A 9.9 kg camera gimbal stands on this piece, which spreads its weight to four sprung legs on a drone's hub. From the vertical axis, four 7 mm posts stand on top on a 36 mm circle, held by M3 screws from below; the legs lie at quarter turns, midway between the posts, and each rests a 10 mm wide, 5 mm thick arm on the top face with screw holes at 66 and 75, its upright beginning at 82. A cable socket with an 11.9 mm neck and a 15 mm flange sits on the axis, each leg's foot, 102 out, pushes up with as much as 55 N, and 50 pieces a year must work outdoors.

The load path is flat, from four posts to four legs, so a flat plate does it and laser cutting gives the whole outline without tooling.

I choose 7075-T6, 4.76 mm thick. At the 56 mm hub's edge an arm carries 55 N × 74 mm = 4.1 N m; a 20 × 4.76 section has 75 mm³, so the stress is 54 MPa. Stiffness matters more than strength: a 3 mm plate would bend four times as far. Bare 7075 pits outdoors, so the plate is clear anodised, 10 µm thick and sealed, once it is cut and tapped; edges and holes are then covered too. The film adds about 5 µm to each face, which narrows a thread's pitch diameter by 20 µm, and a standard M3 screw (6g in 6H) has at least that much room.

The arms end at 79.5, which leaves 2.5 mm to the legs' uprights. Radii of 10 mm blend them into the hub.

The eight leg holes are tapped M3 through the plate, which gives over nine turns of thread, so no nuts are needed underneath. The post holes are 3.4 mm clear, and a 12 mm hole takes the cable socket.

CAD program (CadQuery, mm):

```python
"""Mount cross."""

import math
import cadquery as cq

LEG_R = 82
LEG_SCREWS = (66, 75)
CROSS_T = 4.76  # 7075-T6, clear anodised 10 µm and sealed after cutting and tapping
CROSS_W = 20
CROSS_HUB = 56
QR_PCD = 36
QR_WAY = 12
CLEAR = {3: 3.4, 4: 4.5, 5: 5.5, 6: 6.6}


def fourfold(points):
    """The places, and their copies at each quarter turn."""
    return [p for x, y in points for p in ((x, y), (-y, x), (-x, -y), (y, -x))]


LEG_BOLTS = fourfold([(r, 0) for r in LEG_SCREWS])


def make_mount_cross():
    bar = (
        cq.Workplane("XY")
        .rect(2 * (LEG_R - 2.5), CROSS_W)
        .extrude(CROSS_T)
        .edges("|Z")
        .fillet(3)
    )
    cross = (
        cq.Workplane("XY")
        .circle(CROSS_HUB / 2)
        .extrude(CROSS_T)
        .union(bar)
        .union(bar.rotate((0, 0, 0), (0, 0, 1), 90))
        .edges("|Z")
        .filter(lambda e: math.hypot(e.Center().x, e.Center().y) < CROSS_HUB / 2 + 1)
        .fillet(10)
    )
    return (
        cross.faces(">Z")
        .workplane(origin=(0, 0, CROSS_T))
        .hole(QR_WAY)
        .polarArray(QR_PCD / 2, 45, 360, 4)
        .hole(CLEAR[3])
        .pushPoints(LEG_BOLTS)
        .hole(3)
    )


result = make_mount_cross()
```
